Carries three motors on the back of a robot's elbow. Datum: forearm axis; x sideways, y up.
- Housing in front of it: 182 wide, y -52 to 122. M6 at (±82, 5), (±68, -40), (-72, 111), (-18, 111); 6 mm dowels at (±76, -12).
- Motor A: pilot Ø70, four M5 on Ø90, at (42.2, 73.1). Motor B: pilot Ø50, four M4 on Ø70, at (-37.5, 65). Each drives a belt to the datum and must move 3 mm in and 2 mm out along that line; pull about 150 N.
- Each has a loose nut plate on the far side, kept by two M4 at x 55 (A) or -55 (B), y 12 and 25.
- Motor C's spacer: spigot Ø42 x 7 and four M4 on Ø70, at the datum, true to the axis.
- Sheet hood: M4 into the edges, sides at y -22, 40, 92, top at x ±45.
- An earth screw, M5.
- 300 a year; carried by the arm.

All but the hood's threads is a pattern in one plane, so the part is a flat plate. Aluminium keeps it light. The outline and rough openings are laser-cut from 10 mm 6061; the slots and the bore are then milled.

The thickness comes from the hood: an M4 thread in the middle of the edge leaves 3 mm of metal on either side.

Motors A and B sit in slots that point at the datum, with 5 mm of travel. The pilot slots are 0.25 mm wider than the pilots, so a motor slides without jamming yet stays in line. Screw slots are 1 mm wider than their screws. The keeper screws also run in slots, because the nut plates travel with the motors.

Motor C must be true to the forearm axis, so its spacer gets a bored 42 mm seat. One dowel goes in a reamed hole and the other in a slot that points at it, which locates the plate without drilling it together with the housing.

The part in CadQuery (millimetres):

```python
"""Motor plate."""

import math
import cadquery as cq

PITCHES = {3: 0.5, 4: 0.7, 5: 0.8, 6: 1, 8: 1.25, 10: 1.5, 16: 2, 12: 1, 14: 1, 17: 1, 23: 1, 28: 1}  # metric coarse, then the fine threads of unions and plugs
TAP_DRILL = {3: 2.5, 4: 3.3, 5: 4.2, 6: 5, 8: 6.8, 10: 8.5, 16: 14, 9.73: 8.8}
CLEAR = {3: 3.4, 4: 4.5, 5: 5.5, 6: 6.6, 8: 9, 10: 11, 16: 18}
LEAD = 0.5  # lead-in chamfer of bores and spigots
PLAY = 0.04  # a spigot is this much under its bore
DOWEL_FLOAT = 2  # a dowel's slot is this much longer than wide


def polar(r, angle, centre=(0, 0)):
    return centre[0] + r * math.cos(math.radians(angle)), centre[1] + r * math.sin(math.radians(angle))


def ring(pcd, count, start=0, centre=(0, 0)):
    return [polar(pcd / 2, start + 360 * k / count, centre) for k in range(count)]


def grid(xs, ys):
    return [(x, y) for x in xs for y in ys]


class Servo:
    def __init__(self, name, pilot, pcd, screw):
        self.name = name
        self.pilot = pilot
        self.pcd = pcd
        self.screw = screw

    def bolts(self, centre=(0, 0)):
        return ring(self.pcd, 4, 45, centre)


SERVO_80S = Servo("AC servo motor 80 mm, 200 V 750 W 2.4 N m 3000 rpm, 24 V brake 3.2 N m, 17-bit absolute encoder", 70, 90, 5)
SERVO_60 = Servo("AC servo motor 60 mm, 200 V 400 W 1.27 N m 3000 rpm (6000 at most), 24 V brake 1.5 N m, 17-bit absolute encoder", 50, 70, 4)
BELT_PITCH = 5
CASE_W = 182
CASE_Z = (-52, 122)
CASE_R = 16
J4_CENTRES = 84.46
J5_TEETH, J5_BELT_TEETH = 24, 54
J5_CENTRES = (J5_BELT_TEETH - J5_TEETH) * BELT_PITCH / 2
J4_MOTOR_WAY, J5_MOTOR_WAY, MOTOR_SLIDE, SLIDE_PLAY = 60, 120, (-3, 2), 0.25  # a motor slides in to enter its belt, and out to tighten it
J4_MOTOR_AT, J5_MOTOR_AT = polar(J4_CENTRES, J4_MOTOR_WAY), polar(J5_CENTRES, J5_MOTOR_WAY)
MOTOR_PLATE_T = 10
KEEPER_X = 55
KEEPER_YS = (12, 25)
MOTOR_PLATE_BOLTS = [(-82, 5), (82, 5), (-68, -40), (68, -40), (-72, 111), (-18, 111)]
PLATE_DOWEL, PLATE_DOWELS = (6, 16), grid((-76, 76), [-12])  # they hold motor C's spacer on the forearm axis
PLATE_EARTH = (48, -4)
LANTERN_SPIGOT = 42
HOOD_SIDE_BOLTS, HOOD_TOP_BOLTS = (-22, 40, 92), (-45, 45)


class Slide:
    """A motor that slides on the motor plate."""

    def __init__(self, servo, at, way):
        self.servo = servo
        self.at = at
        self.way = way

    @property
    def keepers(self):
        return grid([math.copysign(KEEPER_X, self.at[0])], KEEPER_YS)

    @property
    def screw_slots(self):
        return [(self.servo.bolts(self.at), self.servo.screw + 1), (self.keepers, 5)]


SLIDES = Slide(SERVO_80S, J4_MOTOR_AT, J4_MOTOR_WAY), Slide(SERVO_60, J5_MOTOR_AT, J5_MOTOR_WAY)
HOOD_HALF = CASE_W / 2
HOOD_TOP = CASE_Z[1]


def slide_slots(slide, spots, width):
    """Slots along a motor's way: a spring gauge draws it outward to tighten its belt."""
    return (
        cq.Workplane("XY")
        .pushPoints([polar(sum(MOTOR_SLIDE) / 2, slide.way, spot) for spot in spots])
        .slot2D(MOTOR_SLIDE[1] - MOTOR_SLIDE[0] + width, width, slide.way)
        .extrude(MOTOR_PLATE_T)
    )


def through_holes(spots, d):
    return cq.Workplane("XY").pushPoints(spots).circle(d / 2).extrude(MOTOR_PLATE_T)


def hood_taps(plane, origin, spots, inward, d=4, depth=8):
    """A blind thread is drilled three pitches deeper."""
    points = [(v, MOTOR_PLATE_T / 2) for v in spots]
    threads = (
        cq.Workplane(plane, origin=origin)
        .pushPoints(points)
        .circle(d / 2)
        .extrude(inward * depth)
    )
    drilled = (
        cq.Workplane(plane, origin=origin)
        .pushPoints(points)
        .circle(TAP_DRILL[d] / 2)
        .extrude(inward * (depth + 3 * PITCHES[d]))
    )
    return threads.union(drilled)


piece = (
    cq.Workplane("XY")
    .center(0, sum(CASE_Z) / 2)
    .rect(CASE_W, CASE_Z[1] - CASE_Z[0])
    .extrude(MOTOR_PLATE_T)
    .edges("|Z")
    .fillet(CASE_R)
)

# the motors' pilot slots and the lantern's seat, each with its lead-in
for slide in SLIDES:
    piece = piece.cut(slide_slots(slide, [slide.at], slide.servo.pilot + SLIDE_PLAY))
piece = piece.cut(through_holes([(0, 0)], LANTERN_SPIGOT + PLAY))
mouths = piece.faces("<Z").val().innerWires()
piece = piece.newObject([edge for mouth in mouths for edge in mouth.Edges()]).chamfer(LEAD)

for slide in SLIDES:
    for spots, width in slide.screw_slots:
        piece = piece.cut(slide_slots(slide, spots, width))

# a thread is drawn at its major diameter
piece = (
    piece
    .cut(through_holes(MOTOR_PLATE_BOLTS, CLEAR[6]))
    .cut(through_holes(SERVO_60.bolts(), 4))
    .cut(through_holes([PLATE_EARTH], 5))
    .cut(hood_taps("YZ", (-HOOD_HALF, 0, 0), HOOD_SIDE_BOLTS, 1))
    .cut(hood_taps("YZ", (HOOD_HALF, 0, 0), HOOD_SIDE_BOLTS, -1))
    .cut(hood_taps("XZ", (0, HOOD_TOP, 0), HOOD_TOP_BOLTS, 1))
)

# seats for two dowels: a reamed hole locates the piece, and a slot clocks it
dowel_slot = (
    cq.Workplane("XY")
    .pushPoints(PLATE_DOWELS[1:])
    .slot2D(DOWEL_FLOAT + PLATE_DOWEL[0] + PLAY, PLATE_DOWEL[0] + PLAY)
    .extrude(MOTOR_PLATE_T)
)
piece = piece.cut(through_holes(PLATE_DOWELS[:1], PLATE_DOWEL[0])).cut(dowel_slot)

result = piece
```
